Join a servo motor to a planetary reducer inside a closed cast housing, and carry the motor's heat, about 55 W, into that housing.

Datum: the reducer's rear face, z towards the motor, y up.

- Reducer: 72 mm bore 3.2 deep; four M5 threads on a 59 mm circle at 0°, 90° and so on. A 42 mm clamp collar turns between z = 5 and 17. Its screw lies at x = −13.5, z = 11 and is tightened from below, through a plugged M10 × 1 hole in the housing's floor, in line with it.
- Motor: 3 kg, 80 mm square, pilot 70 × 3, M6 screws on a 90 mm circle at 45°. Its 35 mm shaft must end at z = −10.
- Housing: walls at x = ±52, curving inward below y = −18 with a 45 mm radius; roof at y = 50 as far as z = 15; all raw casting. Conductive paste, 3.5 W/m K, can be poured into gaps.
- Two cables run under the roof between x = 20 and 51; a 14 × 10 mm plug must pass there.

Reaction torque is 7.5 N m. Gear grease must stay in. 600 a year.

The shaft length sets the thickness: 35 − 10 = 25 mm. The rest is about heat, so the piece is a solid block of bare 6061, milled in three set-ups, that nearly fills the housing's width.

It is 100 mm wide and reaches y = 48, leaving 2 mm for paste at walls and roof; that gap absorbs the casting's scatter. With some 4,300 mm² of filled gap, 55 W costs 55 × 0.002 / (3.5 × 0.0043) = 7 K. Beyond x = 20 the top drops to y = 38, which leaves 12 mm for the plug.

A 71.98 mm spigot centres it on the reducer. The M5 heads sink inside the motor's 70 mm pilot bore, so both screw circles fit in one thickness. The 46 mm bore clears the collar by 2 mm.

A 7 mm hole from below leads the key to the clamp screw, and its mouth is threaded M8 × 1 for a plug. A face groove for a 73 × 1.5 O-ring keeps the grease in at the motor. At the reducer the spigot has 0.02 mm of play and the faces meet metal to metal, so without a seal oil from the grease would creep out there. That joint stays shut when the motor comes off, so it gets sealant instead of a second O-ring: a closed bead of anaerobic flange sealant goes on the adapter's degreased face round the spigot before it is bolted on. The faces still meet, so the thickness stays 25 mm.

The model, in build123d:

```python
"""Motor adapter."""

import math
from build123d import *

PITCH = {3: 0.5, 4: 0.7, 5: 0.8, 6: 1, 8: 1.25, 10: 1.5, 16: 2}
TAP_DRILL = {3: 2.5, 4: 3.3, 5: 4.2, 6: 5, 8: 6.8, 10: 8.5, 16: 14}
CLEAR = {3: 3.4, 4: 4.5, 5: 5.5, 6: 6.6, 8: 9, 10: 11}
COUNTERBORE = {3: 6.5, 4: 8, 5: 9.5, 6: 11, 8: 14, 10: 18}
RUN_OUT = 3  # pitches drilled beyond a blind thread
LEAD_IN = 0.5
FIT = 0.02  # taken off a spigot or shaft that slips into its bore
HOUSING_W = 122
HOUSING_WALL = 9
HOUSING_ROOF = 50
ADAPTER_PLUG = 8
PLUG_PITCH = 1
REDUCER_L = 81
COLLAR_AT = 86
COLLAR_H = 12
CLAMP_X = 13.5
ADAPTER_H, ADAPTER_CORNER, ADAPTER_L, ADAPTER_BORE = 82, 20, 25, 46
ADAPTER_EDGE, ADAPTER_STEP = 4, (10, 20)  # its top drops between these places, to let the cables by
ADAPTER_WAY, LEDGE_EDGE = 12, 1  # between that ledge and the roof the motor cable is drawn in with its plug on
FILLER_T = 2
ADAPTER_PCD, ADAPTER_FLOOR, ADAPTER_SPIGOT, SPIGOT_H, ACCESS_L, ACCESS_THREAD = 59, 10, 72, 3, 31, 10
ORING_BORE = 73
ORING_GROOVE = 2
ORING_DEPTH = 1.15
MOTOR = dict(frame=80, diagonal=104, pcd=90, screw=6, flange=10, pilot=70, pilot_h=3, shaft=19, shaft_l=35, length=100, cap=66, cap_l=21, stator=(44, 72, 23, 63), front=(20, 47, 14), rear=(15, 35, 11))
DOWN = (Align.CENTER, Align.CENTER, Align.MAX)


def sin(angle):
    return math.sin(math.radians(angle))


def cos(angle):
    return math.cos(math.radians(angle))


def polar(d, count, start=0):
    """Points evenly spaced on a circle of diameter d."""
    return [(d / 2 * cos(start + 360 * k / count), d / 2 * sin(start + 360 * k / count)) for k in range(count)]


def outline(corners):
    """A face from corners (x, y) or (x, y, radius)."""
    with BuildSketch(mode=Mode.PRIVATE) as sketch:
        Polygon(*[c[:2] for c in corners], align=None)
        for x, y, radius in [c for c in corners if len(c) > 2 and c[2]]:
            fillet(sketch.vertices().sort_by_distance((x, y, 0))[0], radius)
    face = sketch.sketch.face()
    return face if face.normal_at().Z > 0 else -face


def drills(plane, points, d, depth):
    """Plain holes that enter against the plane's normal."""
    return [Solid.make_cylinder(d / 2, depth, Plane(plane.from_local_coords(p), z_dir=-plane.z_dir)) for p in points]


def tapped(plane, points, d, depth):
    """Blind threads at their major diameter, with the core hole beyond."""
    return drills(plane, points, d, depth) + drills(plane, points, TAP_DRILL[d], depth + RUN_OUT * PITCH[d])


def counterbored(plane, points, d, sink, depth):
    return drills(plane, points, COUNTERBORE[d], sink) + drills(plane, points, CLEAR[d], depth)


def above(z):
    return Plane.XY.offset(z)


CLAMP_Z = COLLAR_AT + COLLAR_H / 2
ACCESS_FACE = Plane((-CLAMP_X, -ADAPTER_H / 2, CLAMP_Z - REDUCER_L), z_dir=(0, -1, 0))
ADAPTER_SIDE, ADAPTER_TOP, ADAPTER_LEDGE = HOUSING_W / 2 - HOUSING_WALL - FILLER_T, HOUSING_ROOF - FILLER_T, HOUSING_ROOF - ADAPTER_WAY
RECESS_H = MOTOR["pilot_h"] + 1
ORING_GROOVE_D = (ORING_BORE, ORING_BORE + 2 * ORING_GROOVE)


def adapter_outline():
    side, half, (high, low) = ADAPTER_SIDE, ADAPTER_H / 2, ADAPTER_STEP
    return outline([(-side, -half, ADAPTER_CORNER), (side, -half, ADAPTER_CORNER), (side, ADAPTER_LEDGE, LEDGE_EDGE), (low, ADAPTER_LEDGE, ADAPTER_CORNER / 2), (high, ADAPTER_TOP, ADAPTER_EDGE), (-side, ADAPTER_TOP, ADAPTER_EDGE)])


face = above(ADAPTER_L)
with BuildPart() as adapter:
    extrude(adapter_outline(), ADAPTER_L)
    Cylinder((ADAPTER_SPIGOT - FIT) / 2, SPIGOT_H, align=DOWN)  # the face round it gets flange sealant
    chamfer(adapter.faces().sort_by(Axis.Z)[0].edges(), LEAD_IN)
    add(drills(face, [(0, 0)], ADAPTER_BORE, ADAPTER_L + SPIGOT_H) + drills(face, [(0, 0)], MOTOR["pilot"], RECESS_H), mode=Mode.SUBTRACT)
    with BuildSketch(face):
        Circle(ORING_GROOVE_D[1] / 2)
        Circle(ORING_GROOVE_D[0] / 2, mode=Mode.SUBTRACT)
    extrude(amount=-ORING_DEPTH, mode=Mode.SUBTRACT)
    add(counterbored(face, polar(ADAPTER_PCD, 4), 5, ADAPTER_L - ADAPTER_FLOOR, ADAPTER_L + SPIGOT_H), mode=Mode.SUBTRACT)
    add(tapped(face, polar(MOTOR["pcd"], 4, 45), 6, 12), mode=Mode.SUBTRACT)
    add(drills(ACCESS_FACE, [(0, 0)], ADAPTER_PLUG, ACCESS_THREAD) + drills(ACCESS_FACE, [(0, 0)], ADAPTER_PLUG - PLUG_PITCH, ACCESS_L), mode=Mode.SUBTRACT)

result = adapter.part
```
